Closes the mouth of a shear cylinder on its dry side, guides the rod, and stops the piston if a limit switch fails. Yearly need: 200. Lengths run from its inner end.

- Barrel: 124 mm across up to a shoulder at 14 mm, then 128 mm, then an M135x2 thread from 26 mm to the mouth at 46 mm. Nothing may stand out of the mouth.
- A breather opens into the 124 mm part at 6 mm and must stay connected to the piston's side.
- Rod: 80 mm, with a split guide ring 80 x 85 x 15 and a wiper 80 x 90 x 6.3 toward the outside.
- The guide ring must end short of 36 mm, as the rod's end beyond swells slightly.
- The piston strikes the inner end with up to 237 kN.
- A screw in the barrel's wall presses on the thread at 35 mm.
- Removable with hand tools.

There is no oil pressure here, only a rare full-force stop, so the thread decides the strength. It has 17 mm of full turns. With half of that cylinder in shear, 237 kN gives 66 N/mm², well within ductile iron. The piece is turned from continuous-cast bar, with thread, pilot, bore and guide groove in one chucking so that the rod runs true.

The nose is 114 mm across, which leaves a 5 mm ring of air at the breather. Its end face meets the piston at about 53 N/mm². A 127.9 mm pilot, not the thread, centres the gland, and the shoulder behind the nose sits on the barrel's step.

The bore is 80.6 mm, so the rod touches only the guide ring, in its groove at 18 mm, and the wiper near the outer face. Two 8 mm holes on a 110 mm circle take a face spanner.

The part in CadQuery (millimetres):

```python
"""Gland."""

import cadquery as cq

EDGE = 1
MOUTH_D = 128
THREAD_EDGE = 1.5
M135 = 135
ROD_D = 80
GUIDE_T = 2.5
GLAND_L, NOSE_D, NOSE_L, PILOT_END, PILOT_D, GLAND_BORE = 46, 114, 14, 26, MOUTH_D - 0.1, 80.6
ROD_GUIDE_AT, ROD_GUIDE_W = 18, 15  # ISO 10766 groove
WIPER_D, WIPER_W, WIPER_MOUTH, WIPER_RIM = 90, 6.3, 87, 2  # ISO 6195 type A groove
PIN_D, PIN_DEPTH, PIN_CIRCLE = 8, 8, 110  # for a face spanner
WIPER_AT = GLAND_L - WIPER_RIM - WIPER_W


def section(*points):
    """Half section (radius, z) of a round piece, to be revolved."""
    return cq.Workplane("XZ").polyline(points).close()


def ring(inner, outer, z, length):
    """Half section of a plain ring or groove."""
    return section((inner / 2, z), (outer / 2, z), (outer / 2, z + length), (inner / 2, z + length))


bore, nose, pilot, major = GLAND_BORE / 2, NOSE_D / 2, PILOT_D / 2, M135 / 2
gland = (
    section((bore + EDGE, 0), (nose - EDGE, 0), (nose, EDGE), (nose, NOSE_L), (pilot - EDGE / 2, NOSE_L),
            (pilot, NOSE_L + EDGE), (pilot, PILOT_END), (major - THREAD_EDGE, PILOT_END), (major, PILOT_END + THREAD_EDGE),
            (major, GLAND_L - THREAD_EDGE), (major - THREAD_EDGE, GLAND_L), (bore, GLAND_L), (bore, EDGE))
    .revolve(360, (0, 0, 0), (0, 1, 0))
    .cut(ring(ROD_D, ROD_D + 2 * GUIDE_T, ROD_GUIDE_AT, ROD_GUIDE_W).revolve(360, (0, 0, 0), (0, 1, 0)))
    .cut(ring(ROD_D, WIPER_D, WIPER_AT, WIPER_W).revolve(360, (0, 0, 0), (0, 1, 0)))
    .cut(ring(ROD_D, WIPER_MOUTH, WIPER_AT, GLAND_L).revolve(360, (0, 0, 0), (0, 1, 0)))
    .faces(">Z").workplane(origin=(0, 0, GLAND_L))
    .polarArray(PIN_CIRCLE / 2, 0, 360, 2)
    .hole(PIN_D, PIN_DEPTH)
)

result = gland
```
